Each front cover of an outdoor meter box is locked at its foot by a latch that swings on a rivet. Utility staff open it by hand, without tools, and seal or padlock it.

Sizes are from the rivet's axis, seen from the front, and from the cover's face.

- The rivet's shoulder is 5.5 mm across and 2.3 mm long, under a 9 mm head.
- A hasp, 1.5 mm thick, sticks out level from the box's floor. Its top is 3.5 mm below the axis. It is 32 mm wide, centred 33 mm to the left.
- The hasp's slot is 21 mm long and 3.6 mm wide, centred 33 mm to the left and 1 mm in front of the cover's face.
- The latch has to fall shut and stay shut by its own weight.
- It takes a padlock with a 9.5 mm shackle, or a ribbon seal, below the hasp. Either must stop it from being lifted out.
- Rain, -30 to 60 °C; 60,000 a year.

A tongue that swings about a rivet must pass a short slot without jamming. So its edges are arcs about the rivet, at radii of 25 and 41 mm, and it stays within the 21 mm slot at every angle. The arm's underside is 3.5 mm below the axis and comes to rest on the hasp. Nearly all the weight lies to one side of the rivet, which keeps the latch down.

The 10 mm eye passes the 9.5 mm shackle and has 3 mm of metal round its outer side. A 9 x 2.5 mm slot between eye and hasp takes the ribbon seal. With either fitted, the tongue can't be drawn up through a 3.6 mm slot.

The sheet is 2 mm thick, which leaves 0.8 mm at each face in the slot and 0.3 mm under the rivet's head. A 23 mm grip, folded forward from the arm's top edge, gives fingers something to lift.

Pivot and tongue rub at every opening and would wear through a coating, so it is stainless 304, stamped in a progressive die.

CAD program (OpenSCAD, mm):

```openscad
// Latch.

$fn = 180;

T = 1.5;
PIVOT_Y = 5;
LATCH_T = 2;
LATCH_END_R = 6.5;
LATCH_HOLE = 5.7;
TONGUE_R = 33;
EYE_ANGLE = 35;
EYE_R = 8;
EYE_D = 10;  // takes a 3/8 in padlock
EYE = [-cos(EYE_ANGLE), -sin(EYE_ANGLE)] * TONGUE_R;
SEAL_SLOT = [9, 2.5];
SEAL_AT = [-31.3, -10];
GRIP_X = [-31, -8];
GRIP_Z = 14;
eps = 0.01;

// Points along an arc about c, from angle a to angle b.
function arc(c, r, a, b) =
    let (n = ceil($fn * abs(b - a) / 360))
    [for (i = [0:n]) c + r * [cos(a + (b - a) * i / n), sin(a + (b - a) * i / n)]];

// A strip bent up at a right angle, reach long and height tall outside, with inner radius r.
module bent(reach, height, t, r, width) {
    centre = [reach - t - r, t + r];
    rotate([90, 0, 90])
        linear_extrude(width)
            polygon(concat(
                [[0, 0]],
                arc(centre, r + t, -90, 0),
                [[reach, height], [reach - t, height]],
                arc(centre, r, 0, -90),
                [[0, t]]
            ));
}

module slot_overall(size) {
    hull()
        for (side = [-1, 1])
            translate([side * (size[0] - size[1]) / 2, 0])
                circle(d = size[1]);
}

// The latch's flat part about its pivot: round end, arm, and a tongue curved to swing through the hasp.
module latch_face() {
    top = LATCH_END_R - 2 * LATCH_T;
    under = T - PIVOT_Y;
    outer = TONGUE_R + EYE_R;
    inner = TONGUE_R - EYE_R;
    heel_angle = 180 + asin(-under / inner);
    step = 360 / $fn;

    difference() {
        union() {
            polygon(concat(
                [[0, under], [0, top], [GRIP_X[0], top]],
                arc([0, 0], outer, 180, 180 + EYE_ANGLE),
                arc(EYE, EYE_R, 180 + EYE_ANGLE + step, 360 + EYE_ANGLE - step),
                arc([0, 0], inner, 180 + EYE_ANGLE, heel_angle)
            ));
            circle(LATCH_END_R);
        }
        translate([GRIP_X[1], top - LATCH_T / 2])  // bend relief
            square([2.5, LATCH_END_R]);
        circle(d = LATCH_HOLE);
        translate(EYE)
            circle(d = EYE_D);
        translate(SEAL_AT)
            slot_overall(SEAL_SLOT);
    }
}

module latch() {
    linear_extrude(LATCH_T)
        latch_face();
    translate([GRIP_X[0], 0, 0])
        bent(LATCH_END_R, GRIP_Z, LATCH_T, LATCH_T, GRIP_X[1] - GRIP_X[0]);
}

latch();
```
